Carriages on a test rig run on size 20 profile rails, and something must keep each one from leaving its rail.

- The rail is 20 mm wide and 17.5 mm high. It lies on a slotted profile, over a groove that takes M8 nuts.
- The runner is 44 mm wide and reaches from 4.6 to 30 mm above the profile.
- The stop sits against the rail's end, on the same groove.
- Worst knock: a 150 kg portal rolled by hand at 0.2 m/s, shared by two stops. Driven carriages are halted earlier by switches.
- It must come off with one tool, so that a runner can be changed.
- 200 a year.

Each stop takes ½ × 75 × 0.2² = 1.5 J. A plain block can do that, so I saw it from 6061 bar, drill it in a jig, tumble it and anodise it.

It is 30 mm along the rail, 40 mm wide and 25 mm high. The runner starts 4.6 mm up, so it meets the block over 20 mm of height and almost its full width. One 9 mm hole in the middle takes an M8 × 35 screw, which leaves 10 mm for the nut in the groove.

The knock acts along the groove, so only friction holds the block. At about 10 kN of screw force and a coefficient of 0.15 that is 1.5 kN, and the block may creep a millimetre. A harder blow would push it further, and it would then have to be reset.

The model, in CadQuery:

```python
"""End stop."""

import cadquery as cq

END_STOP = (30, 40, 25)
CLEAR = {3: 3.4, 4: 4.5, 5: 5.5, 6: 6.6, 8: 9}

result = (
    cq.Workplane("XY")
    .box(*END_STOP, centered=(True, True, False))
    .faces(">Z")
    .workplane()
    .hole(CLEAR[8])
)
```
